Design the sheet that forms the twelve teeth of a servo motor's stator. One pack takes 71 of them and a separate end sheet, and is 36 mm high. That makes 852,000 a year.

- Rotor: 111.68 mm in diameter, turning inside with at least 0.5 mm of gap all round.
- Coils: wound beforehand on bobbins, which must slide on from outside toward the axis. A bobbin's hole is 14.1 mm wide at its narrowest, and it sits between radii of 59.55 and 72.95 mm.
- Yoke: a closed ring with flats at 73 mm, every 30 degrees. In each is a dovetail slot, 7 mm wide at the flat and 8.6 mm at 75 mm. The pack is pressed in along the axis, 0.04 mm tight on the diameter.
- Peak torque 28.6 N m; flux at up to 250 Hz.
- The twelve teeth should be handled as one piece.

The bobbins come from outside, so nothing beyond a tooth's shoe may be wider than the tooth. Each tooth is 14 mm wide and ends in a dovetail of only 8.64 mm, which passes through the bobbin and then locks into the yoke. Shoulder and dovetail are drawn 0.02 mm over the slot, for the press.

Toward the rotor each tooth spreads into a shoe 26.6 mm wide, to gather flux. Bridges of 0.6 mm join the shoes, so all twelve teeth leave the die as one star. They leak some flux, but being so thin they saturate. The bore of 113 mm leaves a gap of 0.66 mm.

At peak torque, a tooth takes 28.6/0.0565/12 = 42 N sideways on average, and about twice that, 84 N, when its own phase peaks. The whole pack shares it.

The sheet is 0.5 mm M400-50A, stamped. One 3 mm peg in the middle of each tooth, at a radius of 65 mm, locks the sheets together in the die.

The part in FreeCAD (millimetres):

```python
"""Tooth lamination."""

import math
import FreeCAD as App
import Part
from FreeCAD import Vector

SHEET = 0.5
TEETH = 12
STATOR_BORE_R = 56.5
PEG, PEG_HEIGHT = 3, 0.25  # half-sheared pegs lock each sheet into the next, so that the packs leave the die whole
TOOTH_PEG_R = 65
TOOTH_HALF, SHOE_BACK, YOKE_FACE = 7, 59.5, 73
SHOE_HALF = 13.3
SHOE_TIP = 56.5
BRIDGE = 0.6  # from shoe to shoe; it saturates, and costs 3% of the torque
DOVETAIL_NECK, DOVETAIL_HALF, DOVETAIL_END = 3.5, 4.3, 75
TOOTH_PRESS = 0.04  # on the diameter, over the teeth's shoulders and dovetails
CORE_R = 52


def polar(r, angle):
    return r * math.cos(math.radians(angle)), r * math.sin(math.radians(angle))


TOOTH_PEGS = [polar(TOOTH_PEG_R, 360 / TEETH * k) for k in range(TEETH)]


def outline(*corners):
    """A polygon, one sheet thick; a corner's third number is its radius."""
    points = [Vector(c[0], c[1], 0) for c in corners]
    solid = Part.Face(Part.makePolygon(points + points[:1])).extrude(Vector(0, 0, SHEET))
    for radius in sorted({c[2] for c in corners if len(c) == 3}):
        spots = [c[:2] for c in corners if c[2:] == (radius,)]
        edges = [e for e in solid.Edges
                 if any(math.dist((e.CenterOfMass.x, e.CenterOfMass.y), spot) < 1e-4 for spot in spots)]
        solid = solid.makeFillet(radius, edges)
    return solid


def interlocked(sheet, pegs):
    """A sheet with its pegs on top and their pits below."""
    studs = [Part.makeCylinder(PEG / 2, SHEET + PEG_HEIGHT, Vector(x, y, 0)) for x, y in pegs]
    pits = [Part.makeCylinder(PEG / 2, PEG_HEIGHT, Vector(x, y, 0)) for x, y in pegs]
    return sheet.multiFuse(studs).removeSplitter().cut(pits).removeSplitter()


def dovetail(press=0):
    """One flank of a tooth's end along +x, from its shoulder outward."""
    return [(YOKE_FACE + press, DOVETAIL_NECK + press, 0.5), (DOVETAIL_END + press, DOVETAIL_HALF + press, 0.5)]


def both_flanks(flank):
    return [*[(c[0], -c[1], *c[2:]) for c in flank], *flank[::-1]]


def toothed_sheet():
    """All twelve teeth, bridged at their shoes."""
    press = TOOTH_PRESS / 2
    flank = [(CORE_R, SHOE_HALF), (SHOE_TIP, SHOE_HALF, 0.3), (SHOE_BACK, TOOTH_HALF), (YOKE_FACE + press, TOOTH_HALF, 0.3), *dovetail(press)]
    tooth = outline(*both_flanks(flank))
    teeth = [tooth.rotated(Vector(0, 0, 0), Vector(0, 0, 1), 360 / TEETH * k) for k in range(TEETH)]
    sheet = Part.makeCylinder(STATOR_BORE_R + BRIDGE, SHEET).multiFuse(teeth)
    return sheet.cut(Part.makeCylinder(STATOR_BORE_R, SHEET)).removeSplitter()


result = interlocked(toothed_sheet(), TOOTH_PEGS)
Part.show(result)
```
